- The door of a benchtop oven is a pan of 1.5 mm steel sheet, 500 high. It turns on a pin at its top and another at its bottom, each in a plain bush. This part holds the bush inside the pan's corner.
- Datum: the pivot axis, with y toward the rear.
- Inside faces of the pan: front sheet at y −8.5, side flange at x +13.5, its return lip at y +13.5. The end flange is square to the axis, and the fold between it and the front sheet has an inside radius of 1.5.
- The bush is 12 mm outside and reaches 14 mm in from the end flange's outer face.
- Both bushes must line up over the door's height.
- Loads: door 12 kg with its middle 266 mm from the axis, which gives 65 N sideways at each bush; 60 N more on the free edge doubles that.
- Two a door, 2,000 a year.

A 1.5 mm flange alone would hold the bush on a narrow edge, so a solid block behind it takes over. Of the bush's 14 mm, 12.5 sit in the block.

It is sawn from bright flat bar of S235, which welds to the pan: 24 wide, 20 deep and 16 high. It bears on the front sheet and the end flange. That leaves 1.5 mm to the side flange and 2 mm to the return lip, so it can be put in place past them.

The two edges next to the front sheet are chamfered by 1.5 mm to clear the fold. Only one of them meets a fold, but with both cut the block can go in either way up.

The 12 mm seat is reamed in line after welding, since weld distortion would otherwise set the two bushes askew. The steel around it is thinnest on the side of the front sheet: 2.5 mm, and 1 mm at the chamfered ends. With 130 N on the bush that is plenty.

The part in build123d (millimetres):

```python
"""Hinge block."""

from build123d import *

COLUMN_D = 62
FRONT_Y = -COLUMN_D
DOOR_T = 1.5
DOOR_INSIDE_Y = FRONT_Y + DOOR_T
PIVOT_Y = -52
BUSH_D = 12
HINGE_BLOCK = (24, 20, 16)

with BuildPart() as block:
    with Locations((0, DOOR_INSIDE_Y - PIVOT_Y)):
        Box(*HINGE_BLOCK, align=(Align.CENTER, Align.MIN, Align.CENTER))
    chamfer(block.edges().filter_by(Axis.X).group_by(Axis.Y)[0], DOOR_T)  # clears the door's bend
    Hole(BUSH_D / 2)

result = block.part
```
